One part runs across the underside of a tipping hopper's floor. It stiffens the floor and is also the final hard stop. Sizes are from the hinge axis and the centre line.

- The floor is 33 mm above the axis. The part's rear face is 100 mm ahead.
- The side walls' inner faces are 815 mm out, with a seam weld along the floor that needs about 6 mm.
- Four 25 mm rails cross it, 222.5 and 425.5 mm either side of centre, with noses 23 mm deep under the floor. Behind the part they are deeper, and their shoulders are welded to its rear face: the inner two down to 35 mm below the floor, the outer two down to 68 mm.
- The base is 812 mm wide, and its underside is 77 mm below the axis. If a load sticks, the part must land there at about 110° of tipping, before the rubber stop's screws are hit.
- That landing can bring 150 kN.
- 1,000 a year.

The landing angle fixes the depth. At 78 mm deep, the plate's lower rear edge is 45 mm below the axis and 100 mm ahead, so it swings on a radius of 110 mm and meets the base's underside at 111°.

I cut the plate by laser from 20 mm S355 and stand it on edge, where it is stiffest against the floor load. The full depth runs for 1,100 mm, well past both sides of the base. Beyond that, arms taper from 23 to 10 mm deep and carry the stiffening out to 809 mm, which leaves 6 mm for the seam weld at each side wall.

The landing loads the plate the other way. At 111°, 150 kN x sin 111° = 140 kN pushes forward on its lower edge, across the 20 mm. The outer rails brace it there: their shoulders reach to 10 mm from that edge, and stand just outside the base's sides.

Four slots, 23 mm deep, let the rails' noses through and leave 55 mm of plate below them. They are 26.5 mm wide, since rolled 25 mm plate varies in thickness. The inner corners where the arms start have a 10 mm radius, to ease the stress there.

The part in CadQuery (millimetres):

```python
"""Cross plate. Notched for the rails. Its tapered ends reach out to the seam welds of the side walls.

The origin is on the floor's underside, at the middle of the plate's thickness: 33 mm above the hinge axis and 110 mm ahead of it. +X points ahead.
"""

import cadquery as cq

SHEET = 5
HEAVY = 20
FRAME_GAP = 1.5
WIDTH = 1640
LAND, SKIRT = 6, 10  # the side walls stand proud of the end walls and of the floor, for a fillet weld
INSIDE = WIDTH - 2 * SHEET
FORK_W = 180
FORK_PITCH = 600
POCKET_Y = (FORK_PITCH - FORK_W) / 2
RECEIVER_L = 172
RAIL_T = 25
END_PLAY = 3
RECEIVER_Y = POCKET_Y + RAIL_T + END_PLAY + RECEIVER_L / 2
CROSS_H = 78
CROSS_L = 1100
RAIL_NECK = 23
RAIL_YS = [RECEIVER_Y + side * ((RECEIVER_L + RAIL_T) / 2 + END_PLAY) for side in (-1, 1)]

end = INSIDE / 2 - LAND
half = [(CROSS_L / 2, -CROSS_H), (CROSS_L / 2, -RAIL_NECK), (end, -SKIRT), (end, 0)]
outline = half + [(-y, z) for y, z in reversed(half)]

notches = (
    cq.Workplane("YZ")
    .pushPoints([(side * y, 0) for y in RAIL_YS for side in (-1, 1)])
    .rect(RAIL_T + FRAME_GAP, 2 * RAIL_NECK)
    .extrude(HEAVY, both=True)
)

plate = (
    cq.Workplane("YZ")
    .polyline(outline)
    .close()
    .extrude(HEAVY / 2, both=True)
    .edges("|X").edges("<<Z[-2]").fillet(10)
    .edges("|X").edges("<Z").fillet(2)
    .cut(notches)
)

result = plate
```
